Carpet fluff and hair stop small gears. This part closes off the gear pair under the floor of a flying toy's drive. Heights are from the ground, x and y from the rotor axis.
- Gear on the axis: 16.4 mm across, heights 24.9 to 27.1, hub down to 23.7. It can rise 0.4 mm.
- Pinion at y = -9.6: 4.24 mm across, heights 24.6 to 27.8.
- A 1.7 mm shaft leaves downward to the rotor, whose hub ends at 19.5.
- Floor above: underside 28.6, top 29.55, with two windows from x = 8.45 to 10.25 on either side, 4.8 mm wide in y.
- It goes on from below by hand, without tools, and stays on in a 1.5 m fall.
- As light as practical. 300,000 a year.

Fitting by hand without tools means snap hooks, and polypropylene bends without cracking. The cover is an injection-moulded cup with 0.8 mm walls, whose outline follows gear and pinion with about 0.6 mm of air around the teeth.

Its bottom lies at 22.3, which leaves 2.8 mm to the rotor's hub and 0.6 mm inside under the gear's hub. The shaft passes through a 2.5 mm hole.

Two hooks, 4.4 mm wide and 1 mm thick, go up through the windows and catch on the floor's top with 0.2 mm of play. Each must bend 0.4 mm to pass. Rising only from the cup's edge they would be about 1 mm long and far too stiff, so slits beside them free them down to height 24.6. Over 5.15 mm the strain is 1.5 x 1 x 0.4 / 5.15² = 2.3 %, which polypropylene stands. The walls lean 3.2 degrees.

The four slits are 4 mm high and level with the gear's teeth. At 1.2 mm wide, three times the 0.4 mm left round the shaft, they would let in fluff and hair. So they are only 0.5 mm wide at their foot (`LATCH_GAP`), and their draft opens them to 0.8 mm at the floor. The hooks bend inward and need no more room beside them. A single hair can still slip through either gap.

CAD program (CadQuery, mm):

```python
"""Gear cover."""

import math
import cadquery as cq

DRAFT = 0.6
SLOPE = math.tan(math.radians(DRAFT))
ABS_WALL, PP_WALL = 0.95, 1
RING_R = 70
MODULE = 0.4
PINION_TEETH = 8
GEAR_TEETH = 40
MOTOR_Y = -MODULE * (PINION_TEETH + GEAR_TEETH) / 2
GEAR_SEAT_D = 1.7
FLOOR_Z = 28.6
MOTOR_Z = FLOOR_Z + ABS_WALL
COVER_Z, COVER_R, LOBE_R, COVER_DRAFT, COVER_WALL = 22.3, 9.8, 3.7, 3.2, 0.8
LATCH_R = 10.2
LATCH_W = 4.4
LATCH_BARB = 0.45
LATCH_GAP = 0.5  # beside each hook, at the foot of the slits; wider ones let in fluff
LATCH_PLAY = 0.2
LATCH_Z = 24.6  # where the slits beside it end


def polar(r, azimuth, y=0):
    return (r * math.cos(math.radians(azimuth)), y + r * math.sin(math.radians(azimuth)))


def drafted_rib(corners, width):
    """An outline in the plane of x and z, as a rib that narrows upward."""
    low, high = min(c[1] for c in corners) - 0.1, max(c[1] for c in corners) + 0.1
    top = width - 2 * SLOPE * (high - low)
    section = (
        cq.Workplane("YZ")
        .polyline([(-width / 2, low), (width / 2, low), (top / 2, high), (-top / 2, high)])
        .close()
        .extrude(RING_R)
    )
    return cq.Workplane("XZ").polyline(corners).close().extrude(width, both=True).intersect(section)


def cover_outline(inset, z):
    """Round the gear and the pinion."""
    lean = math.degrees(math.asin((COVER_R - LOBE_R) / MOTOR_Y))
    wide = [polar(COVER_R - inset, azimuth) for azimuth in (lean, 90, 180 - lean)]
    narrow = [polar(LOBE_R - inset, azimuth, MOTOR_Y) for azimuth in (180 - lean, 270, lean)]
    return (
        cq.Workplane("XY", origin=(0, 0, z))
        .moveTo(*wide[0])
        .threePointArc(wide[1], wide[2])
        .lineTo(*narrow[0])
        .threePointArc(narrow[1], narrow[2])
        .close()
        .val()
    )


def cover_block(inset, bottom):
    """The outline at FLOOR_Z, narrowing down to the bottom."""
    shrink = (FLOOR_Z - bottom) * math.tan(math.radians(COVER_DRAFT))
    wires = [cover_outline(inset + shrink, bottom), cover_outline(inset, FLOOR_Z)]
    return cq.Workplane(obj=cq.Solid.makeLoft(wires, True))


catch, lean = MOTOR_Z + LATCH_PLAY, math.tan(math.radians(COVER_DRAFT))
foot, neck = LATCH_R + lean * (COVER_Z - catch), LATCH_R
latch = drafted_rib([(foot - PP_WALL, COVER_Z), (foot, COVER_Z), (neck, catch), (neck + LATCH_BARB, catch + 0.05), (neck + LATCH_BARB, catch + 0.4),
                     (neck - 0.2, catch + 1.6), (neck - PP_WALL + 0.05, catch + 1.6)], LATCH_W)

slits = (
    cq.Workplane("XY", origin=(0, 0, LATCH_Z))
    .rect(3 * COVER_R, LATCH_W + 2 * LATCH_GAP)
    .extrude(FLOOR_Z - COVER_Z, taper=-COVER_DRAFT)
)
seat_hole = cq.Workplane("XY").circle(GEAR_SEAT_D / 2 + 0.4).extrude(FLOOR_Z)

cover = (
    cover_block(0, COVER_Z)
    .cut(cover_block(COVER_WALL, COVER_Z + COVER_WALL))
    .edges()
    .filter(lambda e: abs(e.Center().z - (COVER_Z + COVER_WALL)) < 1e-3)
    .fillet(0.3)
    .cut(slits)
    .cut(seat_hole)
    .union(latch)
    .union(latch.rotate((0, 0, 0), (0, 0, 1), 180))
)

result = cover
```
